This panel closes the underside of a simulator's cabin. Nobody stands on it, as a separate steel floor above carries the rider. It also lets out the air that fans blow in at the top.

Datum: the middle of the underside; x forward, y sideways.

- Underside: 710 mm long between its two creases, rims reaching to y = ±357.
- Rim nuts: M6 at x = ±100 and ±300, y = ±336.
- Front edge: a step flap hinges about a line at x = 353, with knuckles of 7 mm radius. The hinge leaves lie on the panel's inner side, and their M6 screws pass through it at x = 323, y = ±160 and ±210.
- The cabin turns over at 90 degrees a second, so weight counts.
- It must come off from below for service.
- 12 a year.

With no foot load, a flat sheet is enough: 3 mm aluminium 5052, laser-cut and powder coated. It's 706 mm wide, so it covers the rims and stays 4 mm inside their outer faces.

The rear edge stops 1.5 mm short of the crease. The front edge stops at x = 344.5, which leaves nearly 2 mm to the turning knuckles. Eight screws hold the rims, and two of the hinge's own screws, at y = ±160, also clamp the front edge, so it needs no extra holes.

The hinge's other two screws don't clamp the panel. The four together are all that holds the flap's hinges to the cabin, so with 6.6 mm holes for all of them the flap would come loose when the panel is taken off. The two holes at y = ±210 are therefore 12 mm. The 10.5 mm screw heads there bear on the hinge leaves, go in before the panel and stay in when it comes off, one in each leaf.

Four slots, 8 mm wide and 408 mm long, lie across the rear of the panel. Together they open 130 cm². They're kept away from the hinge edge, where the sheet is clamped and people step past.

The model, in build123d:

```python
"""Floor panel, drawn upside down: its underside lies on z = 0, and z points down, out of the cabin."""

import math
from build123d import *

SHEET_T = 3.04
PLATE_10 = 9.53
CLEAR = {3: 3.4, 4: 4.5, 5: 5.5, 6: 6.6, 8: 9, 10: 11, 12: 13.5}
AXIS_Z = 1763
CORNERS = [(1012, 0), (830, 560), (355, 911)]  # x, z of the ten-sided outline
BAND_Y = 353
BAND_SCREW_Y = 336
ROOF_SCREWS = (-300, -100, 100, 300)
LEAF_GAP = 9
LEAF_T = 4
LEAF_HOLE = 30
LEAF_HOLES = 50
HINGE_Y = 185
HEAD_HOLE = 12  # passes the 10.5 head of an M6 button screw


def at_angle(r, angle, at=(0, 0)):
    return at[0] + r * math.cos(math.radians(angle)), at[1] + r * math.sin(math.radians(angle))


def grid(dx, dy, at=(0, 0)):
    return [(at[0] + a * dx / 2, at[1] + b * dy / 2) for a, b in ((1, 1), (-1, 1), (-1, -1), (1, -1))]


def both_sides(points):
    """An outline from its half at +y."""
    return [*points, *[(x, -y) for x, y in points[::-1] if y]]


def all_round(points):
    """An outline from its first quarter, which runs from the x axis to the y axis."""
    return list(dict.fromkeys(both_sides([*points, *[(-x, y) for x, y in points[::-1]]])))


def sides(points):
    return list(zip(points, [*points[1:], points[0]]))


def between(a, b, share):
    return tuple(u + (v - u) * share for u, v in zip(a, b))


def inset(points, by):
    """The outline with its edges moved inward, all alike or each by its own amount."""
    hand = math.copysign(1, sum(a[0] * b[1] - b[0] * a[1] for a, b in sides(points)))
    lines = []
    for (a, b), move in zip(sides(points), by if isinstance(by, list) else [by] * len(points)):
        nx, ny = hand * (a[1] - b[1]) / math.dist(a, b), hand * (b[0] - a[0]) / math.dist(a, b)
        lines.append((nx, ny, nx * a[0] + ny * a[1] + move))
    return [((c * e - b * f) / (a * e - b * d), (a * f - c * d) / (a * e - b * d)) for (a, b, c), (d, e, f) in zip([lines[-1], *lines], lines)]


def outline(points, r=0, plane=Plane.XY):
    with BuildSketch(plane) as sketch:
        Polygon(*points, align=None)
        if r:
            fillet(sketch.vertices(), r)
    return sketch.sketch


def spots(points, z=0, frame=Location()):
    return [frame * Pos(x, y, z) for x, y in points]


def drill(places, d, depth=None, frame=Location()):
    """Holes in the piece at hand, depth to either side of each place; frame is where that piece stands."""
    with Locations(*[frame.inverse() * place if isinstance(place, Location) else Pos(*place) for place in places]):
        Cylinder(d / 2, 2 * (depth or 60), mode=Mode.SUBTRACT)


def rectangle(length, width, r=0, plane=Plane.XY, at=(0, 0)):
    return outline(grid(length, width, at), r, plane)


def slots(runs, width, plane=Plane.XY):
    with BuildSketch(plane) as sketch:
        for a, b in runs:
            with Locations(between(a, b, 0.5)):
                SlotCenterToCenter(math.dist(a, b), width, rotation=math.degrees(math.atan2(b[1] - a[1], b[0] - a[0])))
    return sketch.sketch


CABIN = Pos(0, 0, AXIS_Z)
OUTLINE = all_round(CORNERS)  # from the nose over the roof


def band(a, b):
    """The place of the band's facet from a to b: x along it, z outward."""
    return Location(Plane((between(a, b, 0.5)[0], 0, between(a, b, 0.5)[1]), (b[0] - a[0], 0, b[1] - a[1]), (b[1] - a[1], 0, a[0] - b[0])))


BANDS = [band(a, b) for a, b in sides(OUTLINE)]  # 0 door, 1 brow, 2 roof, 3, 4 fans, 5 tray, 6, 7 floor, 8 flap, 9 door
SIDEWAYS = Plane.XZ.location  # ribs, door and flap are drawn in x and z
SUNK = SHEET_T + LEAF_T / 2
DOOR_AXIS = inset(OUTLINE, [SUNK, SUNK + PLATE_10, *[0] * 8])[1]
FLAP_AXIS = inset(OUTLINE, SUNK)[8]
DOOR, FLAP = (CABIN * Pos(x, 0, z) * SIDEWAYS for x, z in (DOOR_AXIS, FLAP_AXIS))


def heading(a, b):
    return math.degrees(math.atan2(b[1] - a[1], b[0] - a[0]))


def run_from(a, b):
    """A place on a skin that is drawn in the xy plane: x from a toward b."""
    return Location(Plane((*a, 0), (*at_angle(1, heading(a, b)), 0), (*at_angle(1, heading(a, b) + 90), 0)))


leaf_screws = [(LEAF_HOLE, s * HINGE_Y + d * LEAF_HOLES / 2) for s in (1, -1) for d in (1, -1)]
SILL_LEAF = run_from((0, 0), (-1, 0))


def band_sheet(length, screws, short=0):
    with BuildPart() as part:
        extrude(rectangle(length - short, 2 * BAND_Y, at=(-short / 2, 0)), -SHEET_T)
        drill([(u, s * BAND_SCREW_Y) for u in screws for s in (1, -1)], CLEAR[6])
    return part.part


with BuildPart() as part:
    add(band_sheet(2 * CORNERS[2][0] - 3, ROOF_SCREWS, LEAF_GAP))
    drill(spots(leaf_screws, 0, FLAP * SILL_LEAF), CLEAR[6], frame=CABIN * BANDS[7])
    drill(spots(leaf_screws[::3], 0, FLAP * SILL_LEAF), HEAD_HOLE, frame=CABIN * BANDS[7])  # the outer two screws hold the hinges while the panel is off
    extrude(slots([((u, -200), (u, 200)) for u in (-280, -260, -240, -220)], 8), -SHEET_T, mode=Mode.SUBTRACT)  # air outlet

result = part.part
```
